- Lies between the flat metal belly of a small quadcopter and its battery, so that the strapped pack neither slips nor chafes.
- Pack: 60 x 31 x 27 mm, 82 g, soft-skinned.
- Datum: centre of the belly. Strap slots begin at x = ±12.25 mm and run from y = -8.75 to 8.75. A notch for the battery's wires begins at y = 21. All must stay open.
- Other openings in the belly may be covered. Within x = ±12 and y = ±20 mm they are windows (about 527 mm² in all), four channels (71 mm²) and the countersinks of four M2 screws (69 mm²).
- Screw heads in the belly lie 0.1 mm below its surface.
- The craft lands on its pack: up to 27 N then passes from the pack to the belly.
- It must stay in place when the pack is changed, many times a day.
- 300 a year.

A soft, light layer that stays put is self-adhesive foam, cut from sheet; the outline is flat and needs no tool of its own.

The openings in the belly set the size. At 24 mm wide the pad ends 0.25 mm short of each strap slot, and at 40 mm long it ends 1 mm short of the wire notch. That gives about 950 mm² under the pack, but the windows, channels and countersinks leave only about 285 mm² of it on flat metal, so 27 N in a hard landing is about 95 kPa there. That would squeeze a soft foam flat. The sheet must be a closed-cell rubber foam that takes at least 100 kPa to be pressed to half its thickness, so that 2 mm is left over the metal.

It is 4 mm thick, which leaves room to compress between the pack and the metal. The corners are rounded to 3 mm, since a sharp corner is where a glued pad starts to peel when packs are dragged across it.

CAD program (CadQuery, mm):

```python
"""Battery pad. z = 0 is the face toward the pack; the face glued to the belly is at z = 4."""

import cadquery as cq

PAD = (24, 40, 4)  # battery pad

pad = (
    cq.Workplane("XY")
    .box(PAD[0], PAD[1], PAD[2], centered=(True, True, False))
    .edges("|Z")
    .fillet(3)
)

result = pad
```
